A robot car's computer hangs under this plate and its camera head stands on top; the plate also carries their circuit. Measure from its centre, y forward, in mm.

- M3 posts: (±42, ±29). Computer, M2.5: (±24.5, 22.5 and −35.5).
- Camera foot, M2: (±12.7, 8.7 and −22.2). A screwdriver must reach a 3.8 screw head at (0, −2) from below.
- 0.64 square pins, pitch 2.54: 10 × 2 at (0, −46.4); 20 × 2 running fore and aft at (−24.5, −6.5); 6 × 1 at (0, 22.2).
- 0.5 square pins: (−36.2 ± 2, −20); three, 2.54 apart, about (−22.8, −45.9), the row turned −30°.
- A 16 wide flat cable and two leads of three 1.1 wires pass down between y −26 and −42.
- A USB socket, 7.5 wide, faces out at the right rear, 26° from straight back. Its flared lips start 54.85 from the centre and must overhang the rim.
- Load about 1 N. Largest diameter 120. 6,000 a year.

Because the plate is also the circuit, it is FR4 board, 1.6 mm thick, etched, drilled and routed. A 110 mm disc takes in all the listed points and leaves 2.3 mm of board outside the post holes.

The cables get one slot, 18.6 × 3.6 mm, centred at y = −34.5. It lets the 16 mm flat cable through with 1.3 mm to spare at each end, and the leads pass beside its thin foil. The slot's corners are rounded to 1 mm.

A plain round rim would touch the USB socket's flared lips. A flat 54.85 mm from the centre cuts only 0.15 mm off the rim, but it is about 8 mm long, enough for the socket's 7.5 mm shell.

The 5 mm hole on the pan axis passes a screwdriver and the 3.8 mm head. Other holes are 3.3, 2.8 and 2.3 mm for the M3, M2.5 and M2 screws, 1.0 mm for square pins and 0.9 mm for the thin ones.

CAD program (CadQuery, mm):

```python
"""Upper deck."""

import cadquery as cq

SIDES = (-1, 1)  # left, right
PITCH = 2.54  # of all pin headers
PIN_HOLE = 1.0
M2_CLEAR = 2.3
M25_CLEAR = 2.8
M3_CLEAR = 3.3
DECK_D, DECK_T = 110, 1.6
POST_X = 42
POST_Y = 29
POSTS = [(i * POST_X, j * POST_Y) for i in SIDES for j in SIDES]
SLOT_Y, SLOT_L, SLOT_W = -34.5, 18.6, 3.6
USB_ANGLE = 26
USB_FLAT = 54.85
DRIVER_HOLE = 5  # lets a driver reach the pan horn's screw
PI_REAR = -39
PI_EDGE = 3.5
PI_HOLES_X = 49
PI_HOLES_Y = 58
PI_HOLES = [(i * PI_HOLES_X / 2, PI_REAR + PI_EDGE + y) for i in SIDES for y in (0, PI_HOLES_Y)]
GPIO_AT = (-PI_HOLES_X / 2, PI_REAR + PI_EDGE + PI_HOLES_Y / 2)
UPPER_HEADER_Y = -46.4
SERVO_HEADER_Y = 22.2
BUZZER_AT = (-36.2, -20, 0)
BUZZER_PINS = [(-2, 0), (2, 0)]
RECEIVER_AT, RECEIVER_PINS = (-22.8, -45.9, -30), [(k * PITCH, 0) for k in (-1, 0, 1)]
SMALL_PIN_HOLE = 0.9
PAN_Y = -2
FOOT_Y = -6.75
FOOT_W = 32
FOOT_L = 37.5
FOOT_SCREW_IN = 3.3  # from the camera foot's edges to its screws
FOOT_SCREWS = [(i * (FOOT_W / 2 - FOOT_SCREW_IN), FOOT_Y + j * (FOOT_L / 2 - FOOT_SCREW_IN)) for i in SIDES for j in SIDES]


def pin_grid(columns, rows):
    """Pin places of a header about its middle, the columns along x."""
    return [((i - (columns - 1) / 2) * PITCH, (j - (rows - 1) / 2) * PITCH) for i in range(columns) for j in range(rows)]


def pins_of(at, pins):
    loc = cq.Location((at[0], at[1], 0), (0, 0, 1), at[2])
    return [(loc * cq.Location((x, y, 0))).toTuple()[0][:2] for x, y in pins]


UPPER_HOLES = [
    (M3_CLEAR, POSTS),
    (M25_CLEAR, PI_HOLES),
    (M2_CLEAR, FOOT_SCREWS),
    (DRIVER_HOLE, [(0, PAN_Y)]),
    (PIN_HOLE, pins_of((0, UPPER_HEADER_Y, 0), pin_grid(10, 2)) + pins_of((*GPIO_AT, 90), pin_grid(20, 2)) + pins_of((0, SERVO_HEADER_Y, 0), pin_grid(6, 1))),
    (SMALL_PIN_HOLE, pins_of(BUZZER_AT, BUZZER_PINS) + pins_of(RECEIVER_AT, RECEIVER_PINS)),
]

# for the camera cable and the servo leads
slot = (
    cq.Workplane("XY")
    .box(SLOT_L, SLOT_W, DECK_T, centered=(True, True, False))
    .edges("|Z")
    .fillet(1)
    .translate((0, SLOT_Y, 0))
)

# flat for the USB socket
usb_flat = (
    cq.Workplane("XY")
    .box(1, DECK_D, DECK_T, centered=(False, True, False))
    .translate((USB_FLAT, 0, 0))
    .rotate((0, 0, 0), (0, 0, 1), USB_ANGLE - 90)
)

deck = cq.Workplane("XY").circle(DECK_D / 2).extrude(DECK_T).cut(slot).cut(usb_flat)
for d, places in UPPER_HOLES:
    deck = deck.cut(cq.Workplane("XY").pushPoints(places).circle(d / 2).extrude(DECK_T))

result = deck
```
